A model glider's two foam wing panels slide onto one loose carbon tube. The tube lies in a channel that opens through each panel's underside, and this part closes the channel.

- x runs out from the aircraft's centreline. The panel's root face is at x 12.
- The tube is 6 mm in diameter and horizontal, and ends at x 450.
- The wing's flat underside is 12 mm below the tube's axis at the root and 8.5 mm below it at x 450. The part must lie flush with it.
- The channel in the panel will be shaped to suit this part.
- In a hard pull-up, the tube presses down on the part with up to 13 N near its outer end.
- The user must be able to see that the tube is fully home.
- The panels mirror each other, and one part should serve both.
- 20,000 a year, two for each aircraft.

The cover becomes part of the wing, so it is moulded in the same kind of foam, EPO, which glues well and bends with the panel.

It is 15 mm wide at the tube's axis. A half-round cradle of 6.2 mm runs along the top, with 0.2 mm of play for sliding the tube in. That leaves a 4.4 mm ledge on each side to glue against the panel. A 50 mm length of both ledges spreads 13 N to 0.03 MPa.

The sides widen downward at 2°, so the piece leaves its mould and centres itself as it is pressed in. Its underside follows the wing's slope. The foam under the tube is 8.9 mm thick at the root and 5.4 mm at the outer end.

Two slots, 2 x 8 mm, show the tube. The inner one is at x 335. The outer one is an open notch in the part's outer end, from x 448.2 to 450.2, so that the tube's end shows in it: a tube that is fully home fills it but for 0.2 mm, and one that stops 2 mm short leaves it empty. A slot at x 435 wouldn't do: a tube that stops at x 436, 14 mm short, would fill it just the same. The section is symmetrical about the tube, so the same piece turned end for end fits the other wing.

CAD program (CadQuery, mm):

```python
"""Spar cover. Seats on the channel's ledges, cradles the spar and lies flush with the underside; turned round, it serves the starboard wing.

x runs out from the aircraft's centreline and z up; the axis of the spar, the carbon tube, is at y 338, z 109.
"""

import math
import cadquery as cq

DRAFT = 2  # degrees, on the foam
ROOT_X, ROOT_Z, DIHEDRAL = 12, 97, 0.46  # the flat underside rises by the dihedral
SPAR_D = 6
SPAR_LENGTH = 900
SPAR_Y = 338
SPAR_Z = 109
SPAR_PLAY = 0.2
COVER_W, COVER_END = 15, SPAR_LENGTH / 2 + SPAR_PLAY  # the cover seats on a ledge each side of the spar
SIGHT = (2, 8)  # slots through which the spar shows
SIGHT_X = (335, COVER_END - SIGHT[0] / 2)  # the outer one is a notch in the cover's end, where the spar's end shows


def underside(x):
    """The height of the wing's flat underside."""
    return ROOT_Z + (x - ROOT_X) * math.tan(math.radians(DIHEDRAL))


def over_underside():
    """All that lies above the wing's underside, along the cover."""
    start, end = ROOT_X - 10, COVER_END + 10
    return (
        cq.Workplane("XZ", origin=(0, SPAR_Y, 0))
        .polyline([(start, underside(start)), (end, underside(end)), (end, 200), (start, 200)])
        .close()
        .extrude(2 * COVER_W, both=True)
    )


def spar_channel():
    """The drafted channel under the spar's axis, which the cover fills."""
    depth = SPAR_Z - ROOT_Z + 6
    top, mouth = COVER_W / 2, COVER_W / 2 + depth * math.tan(math.radians(DRAFT))
    return (
        cq.Workplane("YZ", origin=(ROOT_X, SPAR_Y, SPAR_Z))
        .polyline([(-top, 0), (-mouth, -depth), (mouth, -depth), (top, 0)])
        .close()
        .extrude(COVER_END - ROOT_X)
    )


spar_room = (
    cq.Workplane("YZ", origin=(ROOT_X - 0.5, SPAR_Y, SPAR_Z))
    .circle((SPAR_D + SPAR_PLAY) / 2)
    .extrude(COVER_END - ROOT_X + 0.5)
)

sights = (
    cq.Workplane("XY", origin=(0, SPAR_Y, ROOT_Z))
    .pushPoints([(x, 0) for x in SIGHT_X])
    .rect(*SIGHT)
    .extrude(SPAR_Z - ROOT_Z)
)

result = spar_channel().intersect(over_underside()).cut(spar_room).cut(sights)
```
